The shaft joins a planetary reducer to a vehicle wheel. Four per vehicle, 400 a year.

Distances run along the axle from the vehicle's middle.
- Two 25 x 52 x 15 bearings, at 124 to 139 and 156 to 171, with a loose spacer between.
- Lip seal for a 30 mm shaft, at 172 to 179.
- Reducer output: 16 mm, starts at a shoulder at 124 that clamps the bearings' inner rings, ends at 152, with a 5 x 5 x 25 key centred at 138.5 that stands 2 mm proud, and an M6 thread in its end for a draw-in screw. The screw's washer is 18 mm wide.
- Wheel: seats at 190, pilot 39 mm, hub 14 mm thick, plus a 3 mm ring on the two rear wheels and a cap, hollow as far as 209.5, on the front ones; six M5 screws and one 5 mm dowel on a 56 mm circle.
- Load: 1.6 kN at 188, in any direction as it turns; torque up to 63 N m, with a side thrust of 700 N at the wheel's radius of 90.
- Indoor dust; the seal runs at 120 rpm.

Bearings, seal and wheel ask for diameters that grow outward, so it is turned from C45: 25 mm journal, 30 mm seal land, 70 mm flange. The seal land is hardened and ground against the lip's wear, and journal and pilot are ground with it. All three end at a shoulder, the journal at 171, the seal land at 181 and the pilot at 190, and a grinding wheel can't make a sharp corner there. So the journal's corner has a radius of 0.6 mm, which clears the bearing's 1 mm corner, the seal land's the same, where nothing lies against it, and the pilot's an undercut 2.5 mm wide and 0.3 mm deep that also relieves the face by 0.2 mm, so that the hub seats flat. The undercut leaves 11.5 mm of the hub's 14 on the pilot.

Bending is greatest at the outer bearing: 1600 x 24.5 + 700 x 90 = 102,000 N mm, or 67 MPa in the 25 mm section. The hollow part further in has less bending but less metal, and sees about as much.

The reducer's shaft enters a 16 mm bore. The keyway leaves 1.9 mm of wall at its corners. A slotting tool can't stop in solid metal, so a 6 mm cross hole at 152 gives it run-out. The hole's edge is the most stressed spot: bending there is 102,000 x 20.5 / 32 = 65,000 N mm, or 51 MPa in the 25 x 16 mm tube, the torque adds 25 MPa of shear, and the hole raises the two to about 190 MPa. C45 endures some 250 MPa, so it holds, but the hole's edges must be smooth. At 63 N m the key presses with 7.9 kN on 40 mm², about 200 MPa, which C45 bears.

The flange is 9 mm thick, for M5 threads of nearly two diameters. The pilot runs on to 208.5 and so centres hub and ring. It is hollow, 24.5 mm wide, to take the draw-in screw's head and washer.

CAD program (FreeCAD, mm):

```python
"""Wheel shaft."""

import FreeCAD as App
import Part
from FreeCAD import Vector

WHEEL_Y = 188  # half the track
RIM_JOINT = 8
INNER_FLOOR = 6
PILOT_D, HUB_PCD = 39, 56
FIT = 0.03
LIGHT_GRIP = 0.01
OUTPUT_D = 16
OUTPUT_END = 152
INNER_BEARING_Z = 124
OUTER_BEARING_Z = 156
SHAFT_FLANGE_D, SHAFT_FLANGE_Z = 70, 181
SHAFT_FACE = WHEEL_Y + RIM_JOINT - INNER_FLOOR
BOSS_END, BOSS_BORE, BOSS_FLOOR = 208.5, 24.5, 192
BEARINGS = {"6205": (25, 52, 15), "6804": (20, 32, 7), "6900": (10, 22, 6)}
SEAL_D = 30
KEYS = {"output": (5, 25, 3), "sun": (3, 10, 1.8), "brake": (2, 8, 1.2)}  # DIN 6885 A: width, length, depth in the shaft
DOWEL_D = 5
CLEAR = {3: 3.4, 4: 4.5, 5: 5.5, 6: 6.6, 8: 9}
LEAD_IN = 0.4
X = Vector(1, 0, 0)
Z = Vector(0, 0, 1)


def ring(pcd, count, z, first=0):
    return [App.Rotation(Z, first + k * 360 / count).multVec(Vector(pcd / 2, 0, z)) for k in range(count)]


def broken(points):
    """An outline whose corners (a, b, chamfer) are chamfered."""
    out = []
    for k, (a, b, *size) in enumerate(points):
        p = Vector(a, 0, b)
        if not size:
            out.append(p)
            continue
        for other in (points[k - 1], points[(k + 1) % len(points)]):
            along = (Vector(other[0], 0, other[1]) - p).normalize()
            out.append(p + along * size[0])
    return out


def turned(section):
    """The body of revolution about z of a section (r, z[, chamfer])."""
    points = broken(section)
    return Part.Face(Part.makePolygon(points + points[:1])).revolve(Vector(0, 0, 0), Z, 360)


def slab(x0, x1, y0, y1, z0, z1):
    return Part.makeBox(x1 - x0, y1 - y0, z1 - z0, Vector(x0, y0, z0))


WHEEL_BORE, _, WHEEL_BEARING_W = BEARINGS["6205"]
JOURNAL_D = WHEEL_BORE + LIGHT_GRIP
SHOULDER_Z = OUTER_BEARING_Z + WHEEL_BEARING_W
SHAFT_START = INNER_BEARING_Z + 0.5
CORNER_R, UNDERCUT_W, UNDERCUT_DEPTH, FACE_RELIEF = 0.6, 2.5, 0.3, 0.2  # the undercut lets the hub seat flat
PILOT_R = (PILOT_D - FIT) / 2
UNDERCUT_R = PILOT_R - UNDERCUT_DEPTH
ROUNDED = ((JOURNAL_D / 2, SHOULDER_Z), (SEAL_D / 2, SHAFT_FLANGE_Z), (UNDERCUT_R, SHAFT_FACE - FACE_RELIEF))  # inner corners beside ground faces: a grinding wheel can't make them sharp
WHEEL_SHAFT = ((OUTPUT_D / 2, SHAFT_START, 0.5), (JOURNAL_D / 2, SHAFT_START, 0.8), (JOURNAL_D / 2, SHOULDER_Z), (SEAL_D / 2, SHOULDER_Z, 0.8), (SEAL_D / 2, SHAFT_FLANGE_Z),
               (SHAFT_FLANGE_D / 2, SHAFT_FLANGE_Z, 0.5), (SHAFT_FLANGE_D / 2, SHAFT_FACE, 0.5), (PILOT_R + 1.5, SHAFT_FACE), (PILOT_R + 1, SHAFT_FACE - FACE_RELIEF), (UNDERCUT_R, SHAFT_FACE - FACE_RELIEF),
               (UNDERCUT_R, SHAFT_FACE + UNDERCUT_W - 1), (PILOT_R, SHAFT_FACE + UNDERCUT_W), (PILOT_R, BOSS_END, 0.8),
               (BOSS_BORE / 2, BOSS_END, 0.5), (BOSS_BORE / 2, BOSS_FLOOR), (CLEAR[6] / 2, BOSS_FLOOR), (CLEAR[6] / 2, OUTPUT_END + 5), (OUTPUT_D / 2, OUTPUT_END + 5))

# threads are drawn at their major diameter
hub = [Part.makeCylinder(5 / 2, SHAFT_FACE - SHAFT_FLANGE_Z, p) for p in ring(HUB_PCD, 6, SHAFT_FLANGE_Z)]
dowel_at = ring(HUB_PCD, 1, SHAFT_FLANGE_Z, 90)[0]
dowel_depth = SHAFT_FACE - SHAFT_FLANGE_Z - LEAD_IN
dowel = Part.makeCylinder(DOWEL_D / 2, dowel_depth, dowel_at).fuse(
    Part.makeCone(DOWEL_D / 2, DOWEL_D / 2 + LEAD_IN, LEAD_IN, dowel_at + Z * dowel_depth))
run_out = Part.makeCylinder(6 / 2, 5.5 + 1, Vector(JOURNAL_D / 2 - 5.5, 0, OUTPUT_END), X)  # the keyway's slotting tool ends in it
KEYWAY_TOP = OUTPUT_D / 2 + 2.3

shaft = turned(WHEEL_SHAFT)
corners = [e for e in shaft.Edges if isinstance(e.Curve, Part.Circle)
           and any(abs(e.Curve.Radius - r) < 1e-3 and abs(e.Curve.Center.z - z) < 1e-3 for r, z in ROUNDED)]
shaft = shaft.makeFillet(CORNER_R, corners)
shaft = shaft.cut(slab(0, KEYWAY_TOP, -KEYS["output"][0] / 2, KEYS["output"][0] / 2, SHAFT_START, OUTPUT_END))
for hole in [*hub, dowel, run_out]:
    shaft = shaft.cut(hole)

result = shaft
Part.show(result)
```
